To release a hose coupling, the user hooks a gloved finger into a ring at the tip of each of its two levers and pulls with up to 150 N. The ring hangs in a 5 mm eye through a lug 4 mm thick, has to swing round the lever's tip, which is 11 mm wide and ends 10 mm beyond the eye's centre, and also carries a wire clip by a loop 14 mm wide inside. It lives outdoors in the wet, is fitted by hand without heat, and 100,000 are needed a year.

A welded ring could not be fitted into the eye without heat, and a single open turn could slip out at its gap. So the ring is a close coil of 1.8 turns, like a key ring: it is wound into the eye by hand, and its ends overlap by 285 degrees.

The wire is 2.2 mm spring steel at a pitch of 2.3 mm. Two turns side by side measure 4.5 mm, which passes the 5 mm eye with 0.5 mm to spare; a 2.5 mm wire would not go through.

At 36 mm outside, the ring leaves 31.6 mm inside for a gloved finger and clears the lever's tip. It is coiled, hardened and tempered, then zinc plated and passivated yellow. Baking after plating drives out hydrogen, which would make hard wire brittle.

The model, in CadQuery:

```python
"""Pull ring."""

import math
import cadquery as cq

RING_D, RING_WIRE, RING_PITCH, RING_COIL = 36, 2.2, 2.3, 645
RING_R = (RING_D - RING_WIRE) / 2

coil = cq.Wire.makeHelix(RING_PITCH, RING_PITCH * RING_COIL / 360, RING_R)

# wire section, square to the start of the coil
section = cq.Plane(
    origin=(RING_R, 0, 0),
    xDir=(1, 0, 0),
    normal=(0, 2 * math.pi * RING_R, RING_PITCH),
)
ring = (
    cq.Workplane(section)
    .circle(RING_WIRE / 2)
    .sweep(cq.Workplane(obj=coil), isFrenet=True)
)

result = ring
```
